Joins a gripper's piston rod to the links of both jaws, and keeps the jaws centred. Datum: the rod's end face, x forward.
- Rod: 8 mm, with a 5.5 H7 seat 2 mm deep and an M4 thread behind it; an M4 × 20 screw is in stock.
- Link pins: hardened rollers 3.5 × 11.8 mm along y, at x = 3.2, z = ±5.15, fixed in this part. On each runs a pair of links 2.5 mm thick, one at either end, which press toward the axis with up to 1,670 N.
- Fork round it: 13 mm wide, with a guideway 3.5 mm high in each cheek. Its walls bear from 6.8 to 7.7 mm off the axis. With the part on its stop, the guideways are full depth only from x = 2.2 forward; behind that they run out toward the axis on a 7 mm radius.
- Side load along z 450 N; play there 0.02 mm at most.
- It stops on a ring 8.2 to 12.6 mm across at x = 0.
- Jaw tails swing close by its outer corners.
- 1,000 a year.

Side play here is multiplied at the fingers, so the part is guided by the fork itself. Two wings, 3.48 mm high and 15.1 mm across, run in the guideways with 0.02 mm of play. They are about 9 mm long, so 450 N presses with about 33 MPa.

That contact slides in dust, hence 16MnCr5, milled, case-hardened, and ground on wings, pilot and pin bores. The pilot, 5.48 mm across and 1.8 mm long, centres the part on the rod. Its wall is only 0.7 mm and would harden right through, so it is left soft.

The middle is 7.6 mm wide: with two links it fills 12.6 of the fork's 13 mm, and the links cannot slip off. The pins are pressed in by 0.015 mm, with 1.4 mm of metal left to the 4.1 mm screw hole. The corners beside the pins are cut off and rounded to clear the jaw tails.

The model, in build123d:

```python
"""Crosshead. Its pilot centres it on the rod, and its wings take side loads into the head. Origin: the face that bears on the rod."""

import math
from build123d import *

MOUTH = 0.5  # a countersink is so much wider than its hole
LEAD = 0.3  # lead-in chamfers
CLOSE = 0.02
PIN_PRESS = 0.015
CENTRE_D = 5.5
WAY_W = 3.5
LUG_R = 3.1
TONGUE_W = 7.6  # jaw tail and crosshead between the links
LINK_PIN_D = 3.5
CROSS_L, CROSS_HOLE, CROSS_PILOT_L = 10.5, 4.1, 1.8
CROSS_PIN_X, CROSS_PIN_Z = 3.2, 5.15  # on its stop the links still lean 2.3 degrees, so the toggle cannot wedge
WING_X, WING_Y, WING_LEAD, WING_ROOT = 1.2, 7.55, 0.4, 0.5  # the crosshead's wings, which run in the guideways
BELOW = (Align.CENTER, Align.CENTER, Align.MAX)


def facing(way, points):
    """Places on a face that looks along way."""
    return [Plane(origin=p, z_dir=way) for p in points]


def drilled(d, depth, mouth=0):
    """A hole down from each current place, countersunk to mouth."""
    Cylinder(d / 2, depth, align=BELOW, mode=Mode.SUBTRACT)
    if mouth:
        Cone(d / 2, mouth / 2, (mouth - d) / 2, align=BELOW, mode=Mode.SUBTRACT)


def outline(corners, plane=Plane.XY):
    """A face from its corners (u, v), or (u, v, radius) where they are rounded."""
    with BuildSketch(plane) as sketch:
        Polygon(*[c[:2] for c in corners], align=None)
        for u, v, radius in (c for c in corners if len(c) == 3):
            fillet(sketch.vertices().sort_by_distance((u, v, 0))[0], radius)
    return sketch.sketch


def turned(profile, mode=Mode.ADD):
    """A solid of revolution about X from its outline (x, diameter)."""
    ends = [(profile[-1][0], 0), (profile[0][0], 0)]
    revolve(outline([(x, d / 2) for x, d in profile] + ends), Axis.X, mode=mode)


def mirrored(half):
    """A whole outline from the corners above its axis."""
    return half + [(u, -v, *radius) for u, v, *radius in reversed(half)]


CROSS_PILOT_D = CENTRE_D - CLOSE
CROSS_PILOT = [(-CROSS_PILOT_L, CROSS_PILOT_D - LEAD), (LEAD / 2 - CROSS_PILOT_L, CROSS_PILOT_D), (0, CROSS_PILOT_D)]
CROSS_H, CROSS_SHOULDER = CROSS_PIN_Z + LUG_R, CROSS_PIN_X + LUG_R / 2
CROSS_CORNER = CROSS_PIN_X - LUG_R * math.tan(math.radians(22.5))  # a chamfer clears the jaw's tail
CROSS_HALF = [(0, CROSS_H - CROSS_CORNER), (CROSS_CORNER, CROSS_H, LUG_R / 2), (CROSS_SHOULDER, CROSS_H, LUG_R), (CROSS_L, TONGUE_W / 2)]
WING_H = (WAY_W - CLOSE) / 2
WING_HALF = [(WING_X, WING_H - WING_LEAD), (WING_X + WING_LEAD, WING_H), (CROSS_L, WING_H)]

with BuildPart() as crosshead:
    extrude(outline(mirrored(CROSS_HALF), Plane.XZ), TONGUE_W / 2, both=True)
    extrude(outline(mirrored(WING_HALF), Plane.XZ), WING_Y, both=True)
    fillet([e for e in crosshead.edges(Select.NEW) if e.center().X < CROSS_L - LEAD], WING_ROOT)
    turned(CROSS_PILOT)
    for side in (-1, 1):
        with Locations(*facing((0, side, 0), [(CROSS_PIN_X, side * TONGUE_W / 2, k * CROSS_PIN_Z) for k in (-1, 1)])):
            drilled(LINK_PIN_D - PIN_PRESS, TONGUE_W / 2, LINK_PIN_D + MOUTH)
    with Locations(*facing((1, 0, 0), [(CROSS_L, 0, 0)])):
        drilled(CROSS_HOLE, CROSS_L + CROSS_PILOT_L, CROSS_HOLE + MOUTH)

result = crosshead.part
```
